- Some leads cross a round circuit board to its connectors; others come from connectors and turn down through its centre into a rotating tube. This part guides both and backs them up while a lid clamps them.
- Datum: centre of the board's hole, on the face with the connectors.
- Board: 1.6 mm thick, hole 12 mm, a 1.4 mm locating hole at (0, 7.7).
- A magnet ring turns 1.4 mm beyond the board's far face; the tube's bore is 8 or 10 mm.
- Arriving along x: two 1.4 mm leads side by side at y = 0, and one 1.8 mm lead at y = 2.5. These run right across the hole to their connectors, and on five of the arm's six boards they come from another turning tube.
- Leaving through the tube: the pair from −45°, the single lead from 225°.
- Lid: steel, with a 1 mm rubber pad under it, and 1.7 mm thread-forming screws at (0, ±5.9).
- Connectors begin 10 mm from the centre.
- The tube turns up to 175° each way; the twist must not reach the connectors.
- 1,200 a year.

The lid can only grip all leads if their tops lie level. So each groove's floor is set by its lead: 1.2 mm above the board for the 1.4 mm pair, 0.8 mm for the 1.8 mm lead. Every lead then tops out at 2.6 mm. The two screw bosses are 3.1 mm high, so a 1 mm pad is pressed in by 0.5 mm.

Where leads turn down into the 9 mm bore, the groove's edge is rounded to 1.5 mm, and a sleeve covers the board's sharp hole. The sleeve ends 0.5 mm before the turning magnet ring.

The grooves run at three angles on a disc 14.6 mm across. All open upward, so a two-part mould could form them, but 1,200 a year are simple to print without a tool, in PA12 powder, which also insulates. Grooves are 0.2 mm wider than their leads.

A 1.2 mm peg clocks the guide on the board, and it is bonded there. The bosses have 1.35 mm pilot holes for the screws.

The part in CadQuery (millimetres):

```python
"""Lead guide. It lines the board's hole and rounds the leads' way into the wire tube; its lid clamps the leads that arrive and those that leave, so that no twist reaches the connectors. Its disc stands on z = 0, the board's face; sleeve and peg reach below."""

import cadquery as cq

LEAD_IN = 0.3
OUTPUT_GAP = 1.4
BOARD_HOLE = 12
BOARD_T = 1.6
POWER_D = 1.4
SIGNAL_D = 1.8
POWER_OUT_ANGLE = -45
SIGNAL_OUT_ANGLE = 225
SIGNAL_LANE = 2.5
GUIDE_BORE, GUIDE_D, GUIDE_H, GUIDE_PEG, GUIDE_PLAY = 9, 14.6, 2.2, (1.2, 7.7), 0.2  # its grooves are so much wider than the leads
GUIDE_CROWN, GUIDE_SEAT, GUIDE_BOSS = 2.6, 3.1, (3.6, 5.9)  # the top of every lead in it, and of the two bosses (diameter, from the axis) that its lid is screwed to
GUIDE_SCREW = (1.7, 3.5, 1.35)


def guide_screws():
    return cq.Workplane("XY").pushPoints([(0, GUIDE_BOSS[1]), (0, -GUIDE_BOSS[1])])


bore, sleeve, foot, far = GUIDE_BORE / 2, BOARD_HOLE - 0.2, 0.5 - OUTPUT_GAP - BOARD_T, GUIDE_D

disc = cq.Workplane("XY").circle(GUIDE_D / 2).circle(bore).extrude(GUIDE_H)
guide = (
    cq.Workplane("XY")
    .circle(sleeve / 2)
    .circle(bore)
    .extrude(foot)
    .faces("<Z")
    .edges()
    .chamfer(LEAD_IN)
    .union(disc)
)

peg = cq.Workplane("XY", origin=(0, GUIDE_PEG[1], 0))
guide = guide.union(peg.circle(GUIDE_PEG[0]).extrude(GUIDE_H / 2))
guide = guide.union(peg.circle(GUIDE_PEG[0] / 2).extrude(-BOARD_T))

guide = guide.union(guide_screws().circle(GUIDE_BOSS[0] / 2).extrude(GUIDE_SEAT))
guide = guide.cut(guide_screws().circle(GUIDE_SCREW[2] / 2).extrude(GUIDE_SEAT))

for lane, angle, d, count in ((0, POWER_OUT_ANGLE, POWER_D, 2), (SIGNAL_LANE, SIGNAL_OUT_ANGLE, SIGNAL_D, 1)):
    floor, width = GUIDE_CROWN - d, count * d + GUIDE_PLAY
    # the leads that arrive cross it
    crossing = cq.Workplane("XY", origin=(0, lane, floor)).box(2 * far, width, GUIDE_H, centered=(True, True, False))
    # those that leave
    way_down = (
        cq.Workplane("XZ")
        .moveTo(0, foot)
        .lineTo(bore, foot)
        .lineTo(bore, floor - 1.5)
        .tangentArcPoint((1.5, 1.5))
        .lineTo(far, floor)
        .lineTo(far, GUIDE_H)
        .lineTo(0, GUIDE_H)
        .close()
        .extrude(width / 2, both=True)
        .rotate((0, 0, 0), (0, 0, 1), angle)
    )
    guide = guide.cut(crossing).cut(way_down)

result = guide
```
